Please design the adapter between a robot's tool column and a round air gripper.

The column ends in a collar, 74 mm in diameter, with a centring recess 48 mm across and 7 mm deep. Six M4 x 50 tie screws on a 60 mm circle come from the gripper's side, pass the adapter and the collar, and find their threads 38 mm behind the collar's face.

The gripper's body is 46 mm in diameter. Its flat back has four M4 threads, 9 mm deep, on a 16 x 35 mm rectangle, whose 16 mm sides run parallel to a line through two opposite tie screws. A 4 mm sensor cable passes along the axis in a grommet made for a 7 mm hole.

The gripper holds a basket of 2.15 kg with its litter, 1.15 kg empty, whose centre is about 360 mm from the middle of the collar's face. Indoor use with splashes; 2,000 a year.

The gripper can only be screwed on from behind and the column only from in front, so the adapter is bolted to the gripper first and the pair then goes onto the collar.

It is a disc of 71 mm, 7 mm thick, with a 47.96 mm pilot standing 2 mm into the recess. The heads of the four gripper screws reach 45.5 mm across, so they fit on the pilot and inside the recess. They are 4 mm high, and 5 mm of depth is left for them.

The tie screws sit in counterbores 7.6 mm wide and 2 mm deep, which leave 5 mm of metal. From there 38 + 5 = 43 mm is used up, so 7 mm of each screw engages. Their heads clear the gripper's body by 3.5 mm.

The load is about 8 N m, small for such a disc. It is turned from 6061-T6 bar, drilled and black anodised.

The model, in CadQuery:

```python
"""Gripper mount. Z = 0 is the face on the gripper's back, and Z runs toward the column; the collar's face lies at Z = 7."""

import cadquery as cq

PLAY = 0.04
CLEARANCE = {3: 3.4, 4: 4.5, 5: 5.5, 6: 6.6, 8: 9, 10: 11}
EDGE = 0.4

MOUNT_PILOT = 48
MOUNT_X = 46
GRIPPER_X = 53
REGISTER = 2
GROMMET_HOLE = 7

# flange and register, with broken edges
mount = (
    cq.Workplane("XY")
    .circle(71 / 2)
    .extrude(GRIPPER_X - MOUNT_X)
    .edges("%CIRCLE")
    .chamfer(EDGE)
    .faces(">Z")
    .workplane(origin=(0, 0, 0))
    .circle((MOUNT_PILOT - PLAY) / 2)
    .extrude(REGISTER)
    .faces(">Z")
    .edges()
    .chamfer(EDGE)
)

mount = (
    mount.faces("<Z")
    .workplane(origin=(0, 0, 0))
    # tie screws
    .polarArray(60 / 2, 0, 360, 6)
    .cboreHole(CLEARANCE[4], 7.6, 2)
    # gripper screws
    .rarray(16, 35, 2, 2)
    .hole(CLEARANCE[4])
    # cable hole
    .pushPoints([(0, 0)])
    .hole(GROMMET_HOLE)
)

result = mount
```
